A wooden cam, 25 mm in diameter, sits on a 9 mm oak axle in a toy and must turn with it. This pin, 400 a year, locks them together, crossing both through their centres in a hole drilled to suit. A rod slides on the cam's rim, so nothing may stand proud there. The axle already bends under 2,050 N mm at that spot, in line with the pin, and breaks at about 100 MPa. If a child presses the beak down while dragging the toy, the front wheels can pass on some 1,060 N mm before they slip.

The axle limits the pin more than the pin's own strength does. A hole for a 3 mm pin leaves the axle at about 60 MPa; one for 4 mm would take it to roughly 84, too close to breaking. So the pin is 3 mm, a third of the axle.

It is sawn from stock beech dowel and glued in. The torque shears it at two places, 9 mm apart: 1,060 / 9 = 118 N on 7 mm², or 17 MPa. That is a good deal for a wooden pin across its grain, so this case should be tried on the first lot.

The length is 24.8 mm, just under the cam's diameter. The ends are sanded to the rim, and the rod's foot passes over them.

CAD program (CadQuery, mm):

```python
"""Cam pin."""

import cadquery as cq

PIN_D, PIN_L = 3, 24.8  # through the middle of cam and axle, sanded flush with the rim

pin = cq.Workplane("XY").circle(PIN_D / 2).extrude(PIN_L / 2, both=True)

result = pin
```
